Each end of a rover's folded aluminium chassis tub, 238 mm wide, 104 mm high and 3 mm thick, needs a stiff frame that takes a sealed cover and two towing eyes; 120 are needed a year. Measured from the centre of the tub's end, a battery 204 mm wide and 68 mm high slides through on centre, M5 cover screws sit at (±68, ±43), (0, ±43) and (±116, ±19.5) mm, and M8 eye bolts at (±137, +39) mm. One eye may have to pull the whole loaded rover up a slope with 500 N, outdoors and in rain.

The frame has to be welded to the tub, carry threads and give a flat sealing face. I laser-cut it from 10 mm 6061 plate, and tap it only after welding. Ten millimetres gives the M5 screws two diameters of thread and the M8 eyes 1.25. The four screws at x = ±116 mm are the exception: they are centred on the inner faces of the tub's walls, so through holes would come out half on the wall's end, 0.5 mm from the weld outside it, and a tap couldn't run through. I leave these four out of the laser cutting, and drill them from the front after welding, 4.2 mm wide and 8.5 mm deep. The drill's point goes 1.3 mm further, to 9.8 mm, and so stays inside the plate. A bottoming tap then cuts 7 mm of thread. Through a 3 mm cover and a 1 mm washer under it, an M5 x 12 screw would need 8 mm, and would jam before it clamps. I therefore ask the cover's designer for M5 x 10 screws in these four places. They hold by 6 mm, or 1.2 diameters, and end 1 mm short of the thread's end.

At 246 mm it is 4 mm wider than the tub on each side, which leaves a ledge for the weld. The window is 210 x 70 mm, so the battery has 3 mm at each side and 1 mm above and below. At least 17 mm of land remains round it for a gasket and the screws.

Two ears reach out to 152 mm for the eyes. Where an ear leaves the frame it is 47 mm high. A 500 N pull, 14 mm further out, bends it with 7 N m, or 7000 / (47 x 10² / 6) = 9 MPa.

CAD program (CadQuery, mm):

```python
"""End frame. Welded tight to each end of the tub; its ears carry the towing eyes."""

import cadquery as cq

TUB_H = 104
TUB_Z = 188
TUB_TOP = TUB_Z + TUB_H
FRAME_W, FRAME_T = 246, 10
FRAME_WINDOW = (210, 70)
EAR = [(FRAME_W / 2, 245), (152, 274), (152, TUB_TOP)]  # gusset that carries a towing eye
EYE_X = 137
EYE_Z = 279
PLATE_Z = TUB_Z + TUB_H / 2
PLATE_SCREWS = [(x, z) for x in (-68, 68, 0) for z in (-43, 43)] + [(x, z) for x in (-116, 116) for z in (-19.5, 19.5)]
WALL_TAP, WALL_DRILL = 7, 8.5  # depths of thread and tap drill for the last four screws, which lie over the tub's walls


def both_sides(half):
    """A closed outline from its right half."""
    return half + [(-x, y) for x, y in reversed(half) if x]


EYES = [(x, EYE_Z - PLATE_Z) for x in (-EYE_X, EYE_X)]

frame = (
    cq.Workplane("XY")
    .polyline(both_sides([(FRAME_W / 2, -TUB_H / 2)] + [(x, z - PLATE_Z) for x, z in EAR]))
    .close()
    .extrude(FRAME_T)
    .edges("|Z")
    .fillet(3)
    .faces(">Z")
    .workplane(origin=(0, 0, 0))
    .placeSketch(cq.Sketch().rect(*FRAME_WINDOW).vertices().fillet(4))
    .cutThruAll()
    .pushPoints(PLATE_SCREWS[:-4])
    .hole(5)
    .pushPoints(PLATE_SCREWS[-4:])  # blind; not laser-cut, but drilled and tapped from the front after welding
    .hole(5, WALL_TAP)
    .pushPoints(PLATE_SCREWS[-4:])
    .hole(4.2, WALL_DRILL)
    .pushPoints(EYES)
    .hole(8)
)

result = frame
```
